- Carries the push and pull of a 63 mm air piston to a toggle linkage, up to 2.5 kN at 8 bar, 56.3 mm a stroke.
- Datum: the rear face of the rod end, which is tapped M14 x 1.5, 20.5 mm deep.
- A cushion sleeve starts 136.6 mm behind that face. It is 15 mm long with a 14 mm bore.
- Next comes the piston, 12.2 mm through its hub, also 14 mm in the bore, then a nut with 12.3 mm of M14 x 1.5 thread.
- A bronze gland, 20 mm bore, with a polyurethane lip seal, lies 108 to 135 mm behind the datum when the clamp is closed. It is slid on from the rod end's side.
- Both threads are tightened to 50 N·m on the bench, each without straining the other.
- Air may be damp; the seal should last for years.

Air force hardly loads this rod: 2.5 kN on the 11.8 mm thread reliefs is 23 MPa. Tightening rules. At 50 N·m each thread pulls about 18 kN, or 163 MPa there, which C45 carries.

The rod is turned, then ground to 19.88 mm and, with threads and stub masked, chromed 0.02 mm thick. That brings it to the 19.92 mm drawn, for a hard, rust-free surface under the seal and 0.08 mm of play in the gland.

At the rear, a shoulder and a 13.95 mm stub take sleeve and piston, and the last 12 mm are threaded for the nut. Everything clamps against that shoulder. The front thread is 18 mm long, short of the tapped hole's bottom, so the rod seats on its face.

Two flats, 17 mm across and 10 mm long, let a spanner hold the rod while either thread is tightened. They sit on a neck of 19 mm, thinner than the seal's bore, so their edges don't touch the lip during assembly. A 2 mm cone then leads the lip up to full diameter.

The part in build123d (millimetres):

```python
"""Piston rod."""

from math import asin, ceil, cos, sqrt
from build123d import *

M14_FINE = (14, 1.5)
PIVOT_X, PIVOT_Y = -134.5, 37
CRANK, LINK = 22, 37
PAST_CENTRE = 0.4  # the slider pin stands this far beyond dead centre, which locks the arm
LOCK_PLAY = 0.05
LINK_SPAN = LINK - LOCK_PLAY
LINK_LEAN = asin(PAST_CENTRE / LINK_SPAN)
CRANK_DROP = PIVOT_Y - LINK_SPAN * cos(LINK_LEAN)
CRANK_REACH = sqrt(CRANK**2 - CRANK_DROP**2)
CRANK_PIN = (PIVOT_X - CRANK_REACH, PIVOT_Y - CRANK_DROP)
SLIDER_X = CRANK_PIN[0] - PAST_CENTRE
OPEN_SLIDER_X = PIVOT_X + CRANK_DROP + sqrt(LINK_SPAN**2 - (PIVOT_Y - CRANK_REACH) ** 2)
STROKE = ceil(10 * (OPEN_SLIDER_X - SLIDER_X)) / 10
ROD_END_TAIL = 43
TUBE_FREE = 62.5
PLATE_T = 10
FRONT_CAP_L = 30
FRONT_FACE = PLATE_T + FRONT_CAP_L
REAR_FACE = FRONT_FACE + TUBE_FREE
REAR_RECESS = 4.5
ROD_D, ROD_PLAY, ROD_THREAD_L, THREAD_RELIEF_D, THREAD_RELIEF_W = 20, 0.08, 18, 11.8, 3.15
ROD_NECK_D, ROD_NECK_L, ROD_LEAD_L, ROD_FLATS, ROD_FLATS_L, THREAD_LEAD = 19, 11, 2, 17, 10, 1.2  # the seal's lip passes clear over the spanner flats
PISTON_T = 13
DISH_DEPTH = 0.8
SLEEVE_L = 15
STUB_D, STUB_PLAY, STUB_THREAD_L = 14, 0.05, 12
PISTON_X = REAR_FACE + REAR_RECESS - STROKE - PISTON_T  # 0.7 short of the front cap when the toggle is locked
ROD_X = SLIDER_X + ROD_END_TAIL
ROD_L = PISTON_X - SLEEVE_L - ROD_X
STUB_L = SLEEVE_L + PISTON_T - DISH_DEPTH + STUB_THREAD_L


def outline(corners, plane=Plane.XY):
    """A sketch through corners (u, v), or (u, v, radius) where the corner is rounded."""
    with BuildSketch(plane) as sketch:
        area = sum(a[0] * b[1] - b[0] * a[1] for a, b in zip(corners, corners[1:] + corners[:1]))
        Polygon(*[c[:2] for c in (corners if area > 0 else corners[::-1])], align=None)
        for u, v, radius in (c for c in corners if len(c) == 3):
            fillet(sketch.vertices().sort_by_distance((u, v, 0))[0], radius)
    return sketch.sketch


def half_section(corners):
    """The (diameter, z) outline of a round piece, ready to revolve about z."""
    return outline([(d / 2, *rest) for d, *rest in corners], Plane.XZ)


d, stub, thread, end = ROD_D - ROD_PLAY, STUB_D - STUB_PLAY, M14_FINE[0], ROD_L + STUB_L
start = end - STUB_THREAD_L
with BuildPart() as rod:
    revolve(half_section([(0, -ROD_THREAD_L), (thread - 2 * THREAD_LEAD, -ROD_THREAD_L), (thread, THREAD_LEAD - ROD_THREAD_L), (thread, -THREAD_RELIEF_W), (THREAD_RELIEF_D, -THREAD_RELIEF_W),
                          (THREAD_RELIEF_D, 0), (ROD_NECK_D, 0), (ROD_NECK_D, ROD_NECK_L), (d, ROD_NECK_L + ROD_LEAD_L), (d, ROD_L), (stub, ROD_L),
                          (stub, start - THREAD_RELIEF_W), (THREAD_RELIEF_D, start - THREAD_RELIEF_W), (THREAD_RELIEF_D, start), (thread, start),
                          (thread, end - THREAD_LEAD), (thread - 2 * THREAD_LEAD, end), (0, end)]), Axis.Z)
    with PolarLocations(ROD_FLATS / 2, 2):
        Box(ROD_D, ROD_D, 2 * ROD_FLATS_L, align=(Align.MIN, Align.CENTER, Align.CENTER), mode=Mode.SUBTRACT)

result = rod.part
```
